Half of a pool cleaner's body, with half of its carrying handle. It closes against a right half at y = 0 and lies on the −y side.

x runs rearward from the mouth's upright axis, z up from the floor. The tube's axis rises at 45 degrees toward −x from x 0, z 39; stations run along it.
- Throat: 103 mm opening at z 30; boss of radius 3.5 mm at x −1, z 46, ending at y −65.5.
- Valve housing: 67 × 59 mm at station 50, tapering to 59 × 54 at station 163.
- Tube: 37 mm, with two flanges 1.96 mm apart at station 188, which push the body along.
- Float: x 28 to 95, z 85 to 166, 24 mm to each side.
- Slugs, 28 × 25 mm, lying along y: one at x −198, z 122; two end to end at x 52, z 49.
- 3.5 mm screws from the right, reaching y −10.5, at x/z 45/74, 40.5/177, −94.5/194.5, −166/131.
- Lifts 1.8 kg plus trapped water; floods and drains; chlorine and sun.
- 30,000 a year.

Sun and chlorinated water point to ASA, and a double-curved half body with ribs inside points to injection moulding. Everything lies along y, so the mould pulls straight, with 0.7 degrees of draft on ribs and bosses.

The wall is 2.5 mm, but only about 1.3 mm at the deepest of the two hollows along the collar. A tongue 1.8 mm high runs along the seam and locates the other half. Four bosses take the thread-forming screws directly, without inserts. The one in the dome is long, so it is cored from outside to keep its wall even.

A rib 1.6 mm thick at its edge thickens toward its root and wedges between the tube's flanges, so the push reaches the body without slack. Three stays back it. Thinner ribs, 1.3 mm, cradle float and slugs, so these need no fasteners. A pocket takes the throat's boss.

Seven slots in five rows at the base, and two small holes higher up, let water in and air out. The lobe round the front slug needs a drain of its own: its next way out is the gap round the valve housing at z 129, and with the cleaner standing about 0.1 litre would stay below that and could only seep through the seam. So this half has a notch through the wall at the seam, 5 mm long and 2 mm deep, at the lobe's lowest point (x −193, z 88), and the tongue is left out there. The grip is about 30 to 35 mm deep, and this half gives about 19 mm of its width.

CAD program (FreeCAD, mm):

```python
"""Left shell."""

import math
import FreeCAD as App
import Part
from FreeCAD import Vector

TILT, AXIS_Z = 45, 39
PLAY, SEAT, END_PLAY = 0.3, 0.2, 0.5  # a side on running fits and on seats, and along a stack of pieces
DRAFT = 0.7
SLOPE = math.tan(math.radians(DRAFT))
THROAT_FLANGE_R = 51.5
THROAT_BOSS_Y = 65.5
HOUSING_S = 28
CUP_H = 22
CASE_H = 135
CASE = [(33.5, 29.5, 25, 27), (29.5, 27, 22.5, 25)]  # at shoulder and end wall: half height, half width, corner in u and y
CASE_CORNER = 4
TUBE_R = 18.5
YOKE_S, YOKE_R, YOKE_T, YOKE_GAP = 188, 24, 2.2, 1.96  # two flanges, between which a rib of each shell wedges
WALL = 2.5
BASE_Z, DOME_R, DOME_CENTRE = 30, 75, -5
DOME = [(DOME_CENTRE + DOME_R * math.sin(a), DOME_CENTRE - DOME_R * math.cos(a), DOME_CENTRE + DOME_R * math.cos(a), DOME_R * math.cos(a), 2)
        for a in map(math.radians, range(-56, 25, 10))]
DOME += [(37, -67, 58.5, 62.3, 2), (47, -59.3, 52, 54.6, 2), (56, -50.5, 44.5, 45.6, 2), (63.5, -41, 35.5, 36, 2.1), (68, -30, 25, 26, 2.2), (69.5, -19, 14, 15, 2.2)]
COLLAR = [(157, -22, 22, 20, 3), (157.6, -30, 30, 27.5, 3), (160.5, -34.5, 34.5, 31.5, 2.9), (166, -36.5, 36.5, 33.5, 2.8), (176, -37, 37, 34.5, 2.6),
          (190, -37, 37, 34.5, 2.4), (205, -36, 36, 34, 2.2), (219, -35, 35, 33.5, 2.1), (230, -33.5, 33.5, 32.5, 2), (237, -30.5, 30.5, 30, 2),
          (240.5, -24, 24, 24, 2), (241.3, -16, 16, 16, 2)]
HANDLE = [(0, 36, 60, 36, 22, 2), (-4, 53, 78, 50, 31, 2), (-2, 72, 91, 70, 35, 2), (7, 94, 100, 94, 34.5, 1.9, 2), (20, 116, 103, 118, 32.5, 1.8, 2),
          (26, 135, 101, 143, 30, 1.8, 2.1), (24, 151, 89, 166, 27, 1.8, 2.4), (15, 164, 67, 185, 24, 1.9, 2.6), (4, 172, 42, 197, 22, 2, 2.7),
          (-8, 176, 18, 205.5, 20.5, 2.2, 2.7), (-17, 182, -2, 211.5, 19.5, 2.3, 2.7), (-27, 186.5, -19, 215.5, 19, 2.4, 2.7), (-38, 187.5, -35, 218, 19, 2.4, 2.6),
          (-51, 185, -50, 219.5, 19, 2.4, 2.6), (-64, 188, -65, 220, 19.5, 2.4, 2.6), (-77, 185, -80, 220, 20.5, 2.4), (-90, 177, -96, 219.5, 22.5, 2.4),
          (-105, 171, -113, 217.5, 24, 2.3), (-121, 169, -130, 213, 24, 2.2), (-137, 172, -144, 206, 21, 2.2)]
LOBE = [(-16, 170, 212, 20, 2.4), (-30, 168, 213, 22, 2.4), (-44, 164, 213, 25, 2.6, 2.3), (-57, 161, 216, 28, 2.8, 2.2), (-69, 159, 225, 30, 3, 2.1),
        (-80, 159, 233, 30.5, 3, 2.1), (-91, 163, 235, 30, 3, 2.1), (-101, 170, 230, 27.5, 2.8, 2.1), (-108, 179, 222, 22.5, 2.6, 2.1),
        (-112.5, 189, 212, 14, 2.3, 2.1), (-114, 196, 205, 6, 2)]
HUMP_BLEND, HANDLE_BLEND, LOBE_BLEND, BASE_ROUND = 26, 12, 6, 2.5
SLOT_Z, SLOT_PITCH, SLOT_W = 45, 7.4, 3
SLOTS = [[(-58, -14), (12, 55.5)], [(-49, -11), (9, 48.5)], [(-39.5, 41.5)], [(-29.5, 34.5)], [(-19.5, 27.5)]]  # from x to x, row by row
VENTS, VENT_R = [(94, 145), (-143.5, 224)], 2.3
SCALLOPS = [(8.5, 32.9), (-14.5, 32.2)]  # the two hollows along each side of the collar: u, and y of the floor
SCALLOP_S, SCALLOP_L, SCALLOP_R, SCALLOP_RISE = 188, 130, 8, 2.5
DIMPLE_R, DIMPLE_DEPTH = 4, 0.6  # over the three short bosses of the left shell
SHELL_SCREWS = [(45, 74, 14), (40.5, 177, 19), (-94.5, 194.5, 19), (-166, 131, 22)]  # x, z, depth of the pilot hole
BASE_SCREW = (-1, 46)
WELL_R, BOSS_R, BOSS_WALL, PILOT_D = 3.8, 3.5, 1.8, 2.7  # wells and their bosses
LIP_H, SHELL_RIB_T = 1.8, 1.3
DRAIN, DRAIN_L, DRAIN_DEPTH = (-193, 88), 5, 2  # the notch in the seam at the lobe's lowest point: x and z, length along x, depth along y
THRUST_RIB_T, STAYS_U, STAY_L = 1.6, (-16, 0, 16), 24  # the rib that grips the outer tube, and its stays
FLOAT = [(57, 85, 61, 85, 1.5, 2), (48, 85.7, 70, 85.7, 8, 2), (39, 89, 80, 89, 15, 2), (32, 95, 88, 95, 20, 2), (28.5, 104, 93, 105, 23, 2),
         (29, 115, 95, 117, 24, 2), (31, 126, 94, 130, 23, 2), (33, 137, 90, 143, 21, 2), (34, 147, 83, 154, 18, 2), (37, 155, 73, 162, 13.5, 2),
         (42, 161, 63, 165.5, 8, 2), (50, 164.5, 54, 165.5, 1.5, 2)]
FLOAT_RIBS = [((30, 96), (104, 96)), ((22, 149), (94, 161))]
WEIGHT_R, WEIGHT_L = 14, 25
WEIGHTS = [(-198, 122, 1), (52, SLOT_Z + SLOT_PITCH / 2, 2)]  # x, z, and how many lie end to end
CRADLES = [(-42, 24, 0, -38, 30), (-22, 35, 6, -17, 21)]  # from each weight's axis: ends of the level rib; x and ends of the upright one


def on_tube(s, u=0.0):
    """x and z of a station, u off the tube's axis."""
    cos, sin = math.cos(math.radians(TILT)), math.sin(math.radians(TILT))
    return u * sin - s * cos, AXIS_Z + s * sin + u * cos


def station(s, shape, u=0.0, y=0.0):
    """A piece set on the tube: its z runs toward the hose, its x toward the handle."""
    tube = App.Placement(Vector(0, 0, AXIS_Z), App.Rotation(Vector(0, 1, 0), TILT - 90))
    return shape.transformed((tube * App.Placement(Vector(u, y, s), App.Rotation())).toMatrix())


def spline(points, start, end, step=1.0):
    """A cubic spline through points whose parameters lie a step apart, with the given derivatives at its ends."""
    last = len(points) - 1
    slopes = [start] + [Vector()] * (last - 1) + [end]
    for _ in range(40):
        for k in range(1, last):
            slopes[k] = ((points[k + 1] - points[k - 1]) * (3 / step) - slopes[k - 1] - slopes[k + 1]) * 0.25
    before = [point - slope * (step / 3) for point, slope in zip(points, slopes)]
    after = [point + slope * (step / 3) for point, slope in zip(points, slopes)]
    poles = [points[0], after[0]] + [after[k] * 2 - before[k + 1] for k in range(1, last)] + [before[last], points[last]]
    curve = Part.BSplineCurve()
    curve.buildFromPolesMultsKnots(poles, [4] + [1] * (last - 1) + [4], [k * step for k in range(last + 1)], False, 3)
    return curve.toShape()


def oval(a, b, half, *fullness):
    """The section from a to b in the middle plane, half wide to each side. Its seams lie on the -y side."""
    points = []
    for k in range(2, 18):
        along, side = math.sin(k * math.pi / 8), -math.cos(k * math.pi / 8)
        power = fullness[-1 if along > 0 else 0]
        reach = (abs(along) ** power + abs(side) ** power) ** (-1 / power)
        points.append((a + b) * 0.5 + (b - a) * (reach * along / 2) + Vector(0, half * reach * side, 0))
    start, end = [(points[k + 1] - points[k - 1]) * (math.pi / 16 / math.sin(math.pi / 8)) for k in (0, 12)]
    return Part.Wire([spline(points[:13], start, end), spline(points[12:] + points[:1], end * 4, start * 4, 0.25)])


def form(rows, inset=0.0):
    """A smooth solid through rows (x, z, x, z, half width, fullness), its surface moved in by inset."""
    rails = [[Vector(row[k], 0, row[k + 1]) for row in rows] for k in (0, 2)]
    sections = []
    for k, row in enumerate(rows):
        before, after = max(k - 1, 0), min(k + 1, len(rows) - 1)
        ends = []
        for rail, other in (rails, rails[::-1]):
            normal = (rail[after] - rail[before]).cross(Vector(0, 1, 0)).normalize()
            inward = math.copysign(1, normal.dot(other[before] + other[after] - rail[before] - rail[after]))
            ends.append(rail[k] + normal * (inset * inward))
        run = (rails[0][after] - rails[0][before] + rails[1][after] - rails[1][before]).Length / 2
        sections.append(oval(*ends, row[4] - inset * run / math.hypot(run, rows[after][4] - rows[before][4]), *row[5:]))
    return Part.makeLoft(sections, True, False, False, 8)


def blend(first, second, radius):
    """Two solids as one, with a fillet along the line where they meet."""
    both = first.fuse(second).Solids[0]
    seam = []
    for edge in both.Edges:
        spot = Part.Vertex(edge.valueAt(edge.getParameterByLength(0.4 * edge.Length)))
        if all(part.Shells[0].distToShape(spot)[0] < 0.01 for part in (first, second)):
            seam.append(edge)
    return both.makeFillet(radius, seam).Solids[0]


def peg(x, z, radius, start, end=80.0):
    """A pin, boss or well along y, which widens from start to end by the draft."""
    low, high = sorted((start, end))
    radii = [radius + SLOPE * abs(y - start) for y in (low, high)]
    return Part.makeCone(*radii, high - low, Vector(x, low, z), Vector(0, 1, 0))


def blade(a, b, width, start, end=80.0):
    """A round-ended rib or slot from a to b (x, z), which stands along y and widens from start to end by the draft."""
    ends = []
    for y in (start, end):
        p, q = Vector(a[0], y, a[1]), Vector(b[0], y, b[1])
        radius = width / 2 + SLOPE * abs(y - start)
        along = (q - p).normalize() * radius
        side = along.cross(Vector(0, 1, 0))
        ends.append(Part.Wire([Part.LineSegment(p + side, q + side).toShape(),
                               Part.Arc(q + side, q + along, q - side).toShape(),
                               Part.LineSegment(q - side, p - side).toShape(),
                               Part.Arc(p - side, p - along, p + side).toShape()]))
    return Part.makeLoft(ends, True, True)


def case(low, high, grow=0.0):
    """The housing's cushion-shaped case between two heights above its mouth, grown all round."""
    sections = []
    for z in (low, high):
        share = (z - CUP_H) / (CASE_H - CUP_H)
        u, y, corner_u, corner_y = [a + (b - a) * share + grow for a, b in zip(*CASE)]
        round_r = CASE_CORNER + grow
        # radii and centres of the arcs across u and across y
        u_r = (corner_y ** 2 + (u - corner_u) ** 2) / (2 * (u - corner_u))
        y_r = (corner_u ** 2 + (y - corner_y) ** 2) / (2 * (y - corner_y))
        u_centre, y_centre = Vector(u - u_r, 0, 0), Vector(0, y - y_r, 0)
        # the corner's round touches both arcs from inside
        gap = (y_centre - u_centre).Length
        way = (y_centre - u_centre).normalize()
        along = ((u_r - round_r) ** 2 - (y_r - round_r) ** 2 + gap ** 2) / (2 * gap)
        across = math.sqrt((u_r - round_r) ** 2 - along ** 2)
        centre = u_centre + way * along + Vector(-way.y, way.x, 0) * across
        p = u_centre + (centre - u_centre) * (u_r / (u_r - round_r))
        q = y_centre + (centre - y_centre) * (y_r / (y_r - round_r))
        m = centre + (p + q - centre * 2).normalize() * round_r
        half = [(p.x, -p.y), (u, 0), (p.x, p.y), (m.x, m.y), (q.x, q.y), (0, y), (-q.x, q.y), (-m.x, m.y)]
        points = [Vector(sign * a, sign * b, z) for sign in (1, -1) for a, b in half]
        points.append(points[0])
        sections.append(Part.Wire([Part.Arc(*points[k:k + 3]).toShape() for k in range(0, 16, 2)]))
    return Part.makeLoft(sections, True, True)


def skin(inset):
    """The body on the +y side, its surface moved in by inset; a room reaches past the seam."""
    dome, collar = [form([(*on_tube(s, a), *on_tube(s, b), half, n) for s, a, b, half, n in rows], inset) for rows in (DOME, COLLAR)]
    lobe = form([(*on_tube(a, u), *on_tube(b, u), *rest) for u, a, b, *rest in LOBE], inset)
    rear, front = blend(dome, form(HANDLE, inset), HUMP_BLEND + inset), blend(collar, lobe, LOBE_BLEND + inset)
    seam = -WALL if inset else 0
    outline = [(y, BASE_Z + inset + SLOPE * y) for y in (seam, 100)] + [(100, 300), (seam, 300)]
    profile = Part.makePolygon([Vector(-300, y, z) for y, z in outline + outline[:1]])
    body = blend(rear, front, HANDLE_BLEND + inset).common(Part.Face(profile).extrude(Vector(600, 0, 0)))
    if not inset:
        base = min(body.Faces, key=lambda face: face.CenterOfMass.z)
        body = body.makeFillet(BASE_ROUND, [edge for edge in base.Edges if not isinstance(edge.Curve, Part.Line)])
    return body


def lip(inset, start, end):
    """A slice of the body along the seam, from y = start to end."""
    return skin(inset).common(Part.makeBox(800, end - start, 500, Vector(-500, start, -100)))


def shell_stock():
    """All that lies under the shell's outer face, on the +y side, with the tongue."""
    low, high = Vector(0, SCALLOP_R - SCALLOP_RISE, -SCALLOP_L / 2), Vector(0, SCALLOP_R - SCALLOP_RISE, SCALLOP_L / 2)
    arc = Part.Arc(low, Vector(0, SCALLOP_R, 0), high).toShape()
    rest = Part.makePolygon([high, Vector(0, 0, SCALLOP_L / 2), Vector(0, 0, -SCALLOP_L / 2), low])
    scallop = Part.Face(Part.Wire([arc] + rest.Edges)).revolve(Vector(0, 0, 0), Vector(0, 0, 1), 360)

    body = skin(0)
    stock = body.cut([station(SCALLOP_S, scallop, u, y + SCALLOP_R) for u, y in SCALLOPS])
    stock = stock.cut([peg(x, z, VENT_R - 0.1, 5) for x, z in VENTS])
    x, z, depth = SHELL_SCREWS[0]  # the long boss in the dome is cored from outside
    stock = stock.cut(peg(x, z, WELL_R, depth + WALL))
    for x, z, _ in SHELL_SCREWS[1:]:
        inside = body.common(Part.makeLine(Vector(x, DOME_R, z), Vector(x, 1, z)))
        spot = max((vertex.Point for vertex in inside.Vertexes), key=lambda point: point.y)
        face = min(body.Faces, key=lambda f: f.distToShape(Part.Vertex(spot))[0])
        normal = face.normalAt(*face.Surface.parameter(spot))
        stock = stock.cut(Part.makeSphere(DIMPLE_R, spot + normal * math.copysign(DIMPLE_R - DIMPLE_DEPTH, normal.y)))
    stock = stock.fuse(lip(WALL / 2 + 0.1, -LIP_H, 0))
    x, z = DRAIN  # it goes through wall and tongue
    return stock.cut(blade((x, z - 2 * WALL), (x, z + 2 * WALL), DRAIN_L, DRAIN_DEPTH, -LIP_H - 1))


def shell_ribs():
    """Cradles for the outer tube, the float and the weights."""
    start, flange_top = LIP_H + 0.5, YOKE_GAP / 2 + YOKE_T + END_PLAY
    stays = [blade(on_tube(YOKE_S + 0.3, u), on_tube(YOKE_S + STAY_L, u), SHELL_RIB_T - 0.1, start + 1, 35) for u in STAYS_U]
    ribs = stays[0].multiFuse(stays[1:])
    ribs = ribs.cut(station(YOKE_S - 1, Part.makeCylinder(YOKE_R + PLAY, flange_top + 1)))
    ribs = ribs.fuse(blade(on_tube(YOKE_S, -34), on_tube(YOKE_S, 34), THRUST_RIB_T, start, 36))
    ribs = ribs.multiFuse([blade(a, b, SHELL_RIB_T, start, 45) for a, b in FLOAT_RIBS])
    ribs = ribs.cut(station(YOKE_S - 5, Part.makeCylinder(TUBE_R + SEAT, STAY_L + 10)))
    ribs = ribs.cut(form(FLOAT, 0.3))  # the ribs bite into the foam
    for (x, z, count), (left, right, upright, low, high) in zip(WEIGHTS, CRADLES):
        ribs = ribs.fuse(blade((x + left, z), (x + right, z), SHELL_RIB_T, WEIGHT_L / 4, 70))
        ribs = ribs.fuse(blade((x + upright, z + low), (x + upright, z + high), SHELL_RIB_T, WEIGHT_L / 4 + 1, 60))
        ribs = ribs.cut(peg(x, z, WEIGHT_R + SEAT, count * WEIGHT_L / 2 + PLAY, 0))
    return ribs


def tube_hole():
    """Where the outer tube leaves the collar."""
    return station(COLLAR[-1][0] - 10, Part.makeCylinder(TUBE_R + SEAT, 10.5))


def shell_hollow():
    """The room in the shell, with its openings and slots, less its ribs and bosses."""
    collar_z = COLLAR[0][0] - HOUSING_S
    hollow = skin(WALL)
    for span in ((CUP_H + 6, CUP_H + 22), (collar_z - 3, collar_z + 8)):
        hollow = hollow.fuse(station(HOUSING_S, case(*span, SEAT)))
    hollow = hollow.fuse(tube_hole())
    hollow = hollow.fuse(Part.makeCylinder(THROAT_FLANGE_R, 7, Vector(0, 0, BASE_Z - 1)))
    for row, slots in enumerate(SLOTS):
        z = SLOT_Z + row * SLOT_PITCH
        hollow = hollow.multiFuse([blade((a + SLOT_W / 2, z), (b - SLOT_W / 2, z), SLOT_W - 0.4, DOME_R + 1, 35) for a, b in slots])
    hollow = hollow.cut(shell_ribs())

    bosses = peg(*BASE_SCREW, WELL_R + BOSS_WALL + 0.5, THROAT_BOSS_Y - 4)
    bosses = bosses.cut(peg(*BASE_SCREW, BOSS_R + SEAT, THROAT_BOSS_Y + 5, 0))
    x, z, depth = SHELL_SCREWS[0]
    bosses = bosses.multiFuse([peg(x, z, WELL_R + BOSS_WALL, depth, 60), peg(x, z, BOSS_R, 0, depth + 1)])
    bosses = bosses.multiFuse([peg(x, z, BOSS_R, 0, 30) for x, z, _ in SHELL_SCREWS[1:]])
    bosses = bosses.cut([peg(x, z, PILOT_D / 2 - 0.1, depth - 0.3, -1) for x, z, depth in SHELL_SCREWS])
    return hollow.cut(bosses)


shell = shell_stock().cut(shell_hollow()).removeSplitter()

result = shell.mirror(Vector(0, 0, 0), Vector(0, 1, 0))
Part.show(result)
```
